In a micro servo's gear train, this compound gear takes the drive from a 9-tooth pinion and passes it to the 20-tooth output gear. It turns on a fixed 0.8 mm steel pin between thrust faces 4.68 mm apart. Heights are from the lower face. The driving pinion, module 0.25, 2.75 mm over tips, stands 4.2 mm away and spans -0.22 to 1.85. The output gear, module 0.3, 6.65 mm over tips, stands 4.3 mm away on the other side and spans 1.78 to 4.65. Both have a 25° pressure angle; the steps are 2.78:1 in and 2.5:1 out. Case walls are 3.47 mm from the pin's axis up to a height of 1.98; above that a small turret closes in to 1.65 mm from the axis, open only toward the output gear. A 2.45 mm pinion turns just below on the same pin. At stall it carries 0.039 N·m, at about 390 rpm when unloaded. It runs greased and indoors, and 200,000 are needed a year.

The steps fix the teeth at 25 on the wheel and 8 on the pinion. A hob would have no run-out where the two meet, so the gear is moulded in one piece.

The wheel carries 0.039 / 0.003125 = 12.5 N and the pinion, at 0.9 efficiency in its mesh, 0.039 × 0.9 / 0.0012 = 29 N. Their roots bear about 77 and 78 MPa, which rules out plain nylon at 45; glass-filled PBT stands 135. The wheel is 1.5 mm wide and ends 0.25 mm under the output gear. The pinion takes the remaining 3.12 mm of height. Its 8 teeth get a positive profile shift, which thickens their roots.

The bore is 0.82 mm, 0.02 over the pin, and leaves 0.52 mm of plastic under the pinion's tooth roots. Overall height is 4.62 mm, for 0.03 mm of float at each end. The upper ends of the teeth are chamfered, so that the output gear slides into mesh. The gate lies in a dimple 1.7 mm from the axis, outside the pinion below.

The model, in FreeCAD:

```python
"""Fourth gear. Origin on the wheel's underside, 0.03 above the lower thrust face from which the brief's heights are taken."""

import math

import FreeCAD as App
import Part
from FreeCAD import Vector

BODY_H = 16.3
WALL = 0.6
TURRET_TOP = 19.1
RUN = 0.02
LEAD_IN = 0.1
END_FLOAT = 0.03  # at each thrust face
PAD_H = 0.1  # raised thrust faces, which keep the ends of the teeth clear
GATE_D, GATE_DEPTH, GATE_X = 0.8, 0.12, -1.7  # dimple in which a gear's gate breaks off, clear of the pinion below; the weld line runs into the tooth opposite
MOTOR_L = 10
MOTOR_FOOT = 0.65
DECK_TOP = MOTOR_FOOT + MOTOR_L


class Mesh:
    def __init__(self, module, centres, teeth, shifts, tips, backlash):
        self.module = module
        self.centres = centres
        self.teeth = teeth
        self.shifts = shifts
        self.tips = tips
        self.backlash = backlash


MESHES = (
    Mesh(0.2, 3.8, (9, 29), (0.2, -0.2), (2.25, 6.1), 0.03),
    Mesh(0.2, 4.2, (10, 32), (0.2, -0.2), (2.45, 6.7), 0.03),
    Mesh(0.2, 4.2, (10, 32), (0.2, -0.2), (2.45, 6.7), 0.02),
    Mesh(0.25, 4.2, (9, 25), (0.1, -0.3), (2.75, 6.55), 0.02),
    Mesh(0.3, 4.3, (8, 20), (0.4, -0.05), (3.15, 6.65), 0.02),
)
PINION, WHEEL = 0, 1
PRESSURE_ANGLE = 25
TIP_CLEARANCE, ROOT_ROUND = 0.15, 0.3  # in modules
WHEEL_FACES = (0.6, 0.75, 0.75, 1.5)
WHEEL_GAP = 0.25
TOOTH_CHAMFER = 0.08
COVER_CEILING, TURRET_CEILING = BODY_H - WALL, TURRET_TOP - WALL
GEAR_Z = [DECK_TOP + (k + 1) * WHEEL_GAP + sum(WHEEL_FACES[:k]) for k in range(4)]
GEAR_H = [top - END_FLOAT - PAD_H - z for z, top in zip(GEAR_Z, (GEAR_Z[2], GEAR_Z[3], COVER_CEILING, TURRET_CEILING))]
PIN_A_D = 0.8
PIN_B_D = 0.6
GEAR_PINS = (PIN_B_D, PIN_A_D, PIN_B_D, PIN_A_D)


def polar(radius, angle):
    return Vector(radius * math.cos(math.radians(angle)), radius * math.sin(math.radians(angle)), 0)


def toothed(mesh, which):
    """Involute outline of a mesh's pinion or wheel, with rounded roots and one tooth on +x."""
    module, teeth, shift = mesh.module, mesh.teeth[which], mesh.shifts[which]
    pitch_r = module * teeth / 2
    base_r = pitch_r * math.cos(math.radians(PRESSURE_ANGLE))
    tip_r, root_r = mesh.tips[which] / 2, mesh.centres - mesh.tips[1 - which] / 2 - module * TIP_CLEARANCE
    foot_r = root_r + ROOT_ROUND * module
    start_r = max(base_r, foot_r)

    def involute(r):
        angle = math.acos(min(base_r / r, 1))
        return math.tan(angle) - angle

    def half(r):
        thickness = math.pi / 2 + 2 * shift * math.tan(math.radians(PRESSURE_ANGLE)) - mesh.backlash / module / 2
        return math.degrees(thickness / teeth + involute(pitch_r) - involute(r))

    radii = [start_r + (tip_r - start_r) * (k / 4) ** 1.5 for k in range(5)]
    step = 360 / teeth
    edges = []
    for at in (k * step for k in range(teeth)):
        rising = Part.BSplineCurve()
        rising.interpolate([polar(r, at - half(r)) for r in radii])
        falling = Part.BSplineCurve()
        falling.interpolate([polar(r, at + half(r)) for r in reversed(radii)])
        if start_r > foot_r:
            edges.append(Part.LineSegment(polar(foot_r, at - half(start_r)), polar(start_r, at - half(start_r))).toShape())
        edges.append(rising.toShape())
        edges.append(Part.Arc(polar(tip_r, at - half(tip_r)), polar(tip_r, at), polar(tip_r, at + half(tip_r))).toShape())
        edges.append(falling.toShape())
        if start_r > foot_r:
            edges.append(Part.LineSegment(polar(start_r, at + half(start_r)), polar(foot_r, at + half(start_r))).toShape())
        edges.append(Part.Arc(polar(foot_r, at + half(start_r)), polar(root_r, at + step / 2), polar(foot_r, at + step - half(start_r))).toShape())
    return Part.Face(Part.Wire(edges))


def toothed_blank(mesh, which, z, face):
    """A mesh's pinion or wheel from z upward; the upper ends of its teeth are chamfered, so that the next gear slides into mesh."""
    blank = Part.makeCylinder(mesh.tips[which] / 2 + TOOTH_CHAMFER, face)
    rim = [e for e in blank.Edges if e.CenterOfMass.z > face - 1e-4]
    blank = blank.makeChamfer(2 * TOOTH_CHAMFER, rim)
    # turn the blank's seam into a gap between teeth
    blank.rotate(Vector(0, 0, 0), Vector(0, 0, 1), 180 / mesh.teeth[which])
    gear = blank.common(toothed(mesh, which).extrude(Vector(0, 0, face)))
    return gear.translated(Vector(0, 0, z))


k = 3

bore = GEAR_PINS[k] + RUN
wheel = toothed_blank(MESHES[k], WHEEL, 0, WHEEL_FACES[k])
pinion = toothed_blank(MESHES[k + 1], PINION, WHEEL_FACES[k], GEAR_H[k] - WHEEL_FACES[k])
gear = wheel.fuse(pinion).removeSplitter()
gear = gear.cut(Part.makeCylinder(bore / 2, GEAR_H[k] + PAD_H))
gear = gear.cut(Part.makeCone(bore / 2 + LEAD_IN, bore / 2, LEAD_IN))
gear = gear.cut(Part.makeCone(GATE_D / 2, GATE_D / 2 - GATE_DEPTH, GATE_DEPTH, Vector(GATE_X, 0, 0)))

result = gear
Part.show(result)
```
